- Guides the moving ends of three heated muscles, which must stay in view from the front.
- Datum: elbow axis z = 0, forearm's middle x = 0, palm side −Y; mm.
- Muscles start at z = −12.5, y = −7.3, x = −20, −11.5 and −3, and lean 6.5°, 4.8° and 3.1° toward +X.
- Each ends in a metal ferrule 4.6 wide, 13.4 fore and aft, 5 tall, tapering above to 2.4 at 30° a side. Its foot runs from 30 to 24.4 from the start; a heater ends at 23.0.
- A ring, 6.2 outside, 0.8 wire, stands through each ferrule's arch, facing front, its centre 5.4 above the foot.
- The ferrule must stop at 30, and stay off the heater if its cord comes loose (12 N).
- Panel face y = 1.6: 2.9 holes at (−18, 16) and (−1, 16); screw holes for 2.2 mm screws at (−19, 24.5) and (6, 16). Felt lies below z = 11. Above that it is 2 thick on the panel's face, round a window from x = −22.5 to 9.5 up to z = 23, and from x = −22.5 to −15.5 up to z = 28.
- 10 a year.

Three slanted, tapered ways in one block would need long machining set-ups, but cost nothing extra in sintered PA12, which also slides well against metal.

Each way is 5.2 mm wide, 0.3 mm a side round the ferrule, with 0.5 mm at front and rear. Above, it narrows to 3.6 mm on the ferrule's own taper, which stops the ferrule at 30 mm. A 3.6 mm slit down the front shows the muscle's end but can't let the 4.6 mm ferrule out.

Across each way is a slot for the ring. Its floor is set 0.6 mm beyond the normal stroke. If a cord comes loose, the ring lands there while the ferrule is still 0.8 mm from the heater.

At least 2 mm of wall is left between ways, except where the slots for the rings run into each other. Two 2.5 mm pegs place the block on the panel, and two 6 mm bosses take the screws.

CAD program (CadQuery, mm):

```python
"""Ferrule guide. Each ferrule runs its whole stroke in a way of its own. The way's taper stops it in the open hand; if a cord is undone,
the ring lands on the floor of its slot while the ferrule is still clear of the heater"""

from math import atan2, cos, degrees, dist, hypot, radians, sin, sqrt, tan
import cadquery as cq

PALM_L = 60
FINGER_RANGE = 75
SIDE_PLAY = 0.3
CORD_SCREW_Z, CORD_SCREW_Y = 12.5, -6.8
CORD_CLAMPED = 0.6
CORD_Y = CORD_SCREW_Y + CORD_CLAMPED / 2
DECK_Z = PALM_L - 4.2
CORD_HOLE_Y = -7
CORD_HOLE_Z = DECK_Z - 2
PILOT_D = 1.7
BOSS_D = 6
PANEL_Y = 1.6
ANCHOR_Z, ANCHOR_PITCH = -12.5, 8.5
ANCHORS = [-20 + i * ANCHOR_PITCH for i in range(4)]
ANCHOR_NUT_T = 2
BUNDLE, EYE_ROOM = 8.8, 1  # from a muscle's rear coil to its front one, and an outer eye's room on the anchor
EYE_Y = PANEL_Y - 2 * ANCHOR_NUT_T - (BUNDLE + EYE_ROOM) / 2  # of the middle coil
MUSCLES = {"index": (ANCHORS[0], 6.5), "middle": (ANCHORS[1], 4.8), "little": (ANCHORS[2], 3.1)}  # anchor, lean toward the wrist
FELT_T = 2
GUARD_T = 5
GUARDS = 3
FELT_Y = PANEL_Y - FELT_T
GUIDE_SIDES, GUIDE_FOOT, GUIDE_TOP, GUIDE_FRONT = (-22, 4), 11, 22.5, FELT_Y - GUARDS * GUARD_T
GUIDE_OPENING, GUIDE_END_PLAY, GUIDE_RING_SLOT, GUIDE_OVERRUN = 3.6, 0.5, 2.4, 0.6
GUIDE_SCREWS, GUIDE_BOSS_H = [(-19, 24.5), (6, 16)], 6
GUIDE_PEGS, GUIDE_PEG_D, GUIDE_PEG_L = [(-18, 16), (-1, 16)], 2.5, 2
COIL_START = 3.5
COIL_L = 25
COIL_LEAD = 1.5
FALLS = 2  # each cord runs through the ring and back up, so a muscle moves half as far as its cord
FERRULE_W, FERRULE_L, FERRULE_TOP_W, FERRULE_TAPER = 4.6, 5, 2.4, 30
RING_R = 2.7
RING_WIRE = 0.8
RING_RISE = 5.4


def polar(radius, angle):
    return radius * cos(radians(angle)), radius * sin(radians(angle))


def turned(point, angle):
    """A point (y, z) of a segment, bent by that angle."""
    return polar(hypot(*point), degrees(atan2(point[1], point[0])) + angle)


def cord_span(knuckle):
    """The free cord between a finger's screw and the palm."""
    return dist(turned((CORD_Y, CORD_SCREW_Z), knuckle), (CORD_HOLE_Y, CORD_HOLE_Z - PALM_L))


def shortening(knuckle):
    """How far the muscle has pulled at that knuckle angle."""
    return (cord_span(0) - cord_span(knuckle)) / FALLS


STROKE = shortening(FINGER_RANGE)


def front(y=0):
    """Workplane (x, z), facing -Y."""
    return cq.Workplane("XZ", origin=(0, y, 0))


ANCHORED = {name: cq.Location((x, EYE_Y, ANCHOR_Z), (0, 1, 0), lean) for name, (x, lean) in MUSCLES.items()}
FERRULE_OPEN = COIL_START + COIL_L + COIL_LEAD


def oblong(z, width, longer=0):
    """A section of a ferrule or of its way, round the row of coils."""
    return cq.Workplane(origin=(0, 0, z)).slot2D(BUNDLE + 2 * longer + width, width, 90).val()


def taper_height(width):
    """Where the ferrule's taper is so wide."""
    return FERRULE_L - (width - FERRULE_TOP_W) / 2 / tan(radians(FERRULE_TAPER))


def guide_way():
    """The room of one ferrule and its ring, along Z from the anchor."""
    width, longer, top = FERRULE_W + 2 * SIDE_PLAY, GUIDE_END_PLAY - SIDE_PLAY, GUIDE_TOP - ANCHOR_Z + 1
    floor = FERRULE_OPEN - STROKE - GUIDE_OVERRUN + RING_RISE - sqrt((RING_R + RING_WIRE / 2) ** 2 - (width / 2) ** 2)
    slot = [(GUIDE_RING_SLOT / 2, floor), (GUIDE_RING_SLOT / 2, top - 2.5), (GUIDE_RING_SLOT, top)]
    rows = [(GUIDE_FOOT - ANCHOR_Z - 1, width), *[(FERRULE_OPEN + taper_height(w), w) for w in (width, GUIDE_OPENING)], (top, GUIDE_OPENING)]
    room = cq.Workplane(obj=cq.Solid.makeLoft([oblong(z, w, longer) for z, w in rows], True))
    opening = (
        cq.Workplane(origin=(0, -(BUNDLE + width), 0))
        .box(GUIDE_OPENING, BUNDLE + width, top, centered=(True, False, False))
    )
    ring_slot = (
        cq.Workplane("YZ")
        .polyline(slot + [(-y, z) for y, z in slot[::-1]])
        .close()
        .extrude(RING_R + RING_WIRE + 0.5, both=True)
    )
    return room.union(opening).union(ring_slot)


left, right = GUIDE_SIDES
guide = (
    cq.Workplane(origin=(left, GUIDE_FRONT, GUIDE_FOOT))
    .box(right - left, PANEL_Y - GUIDE_FRONT, GUIDE_TOP - GUIDE_FOOT, centered=False)
    .edges("|Y and >Z")
    .fillet(1)
    .union(front(PANEL_Y).pushPoints(GUIDE_SCREWS).circle(BOSS_D / 2).extrude(GUIDE_BOSS_H))
    .cut(front(PANEL_Y).pushPoints(GUIDE_SCREWS).circle(PILOT_D / 2).extrude(GUIDE_BOSS_H))
    .union(front(PANEL_Y).pushPoints(GUIDE_PEGS).circle(GUIDE_PEG_D / 2).extrude(-GUIDE_PEG_L))
    .faces(">Y")
    .edges()
    .chamfer(0.4)
)
way = guide_way().val()
for place in ANCHORED.values():
    guide = guide.cut(cq.Workplane(obj=way.moved(place)))

result = guide
```
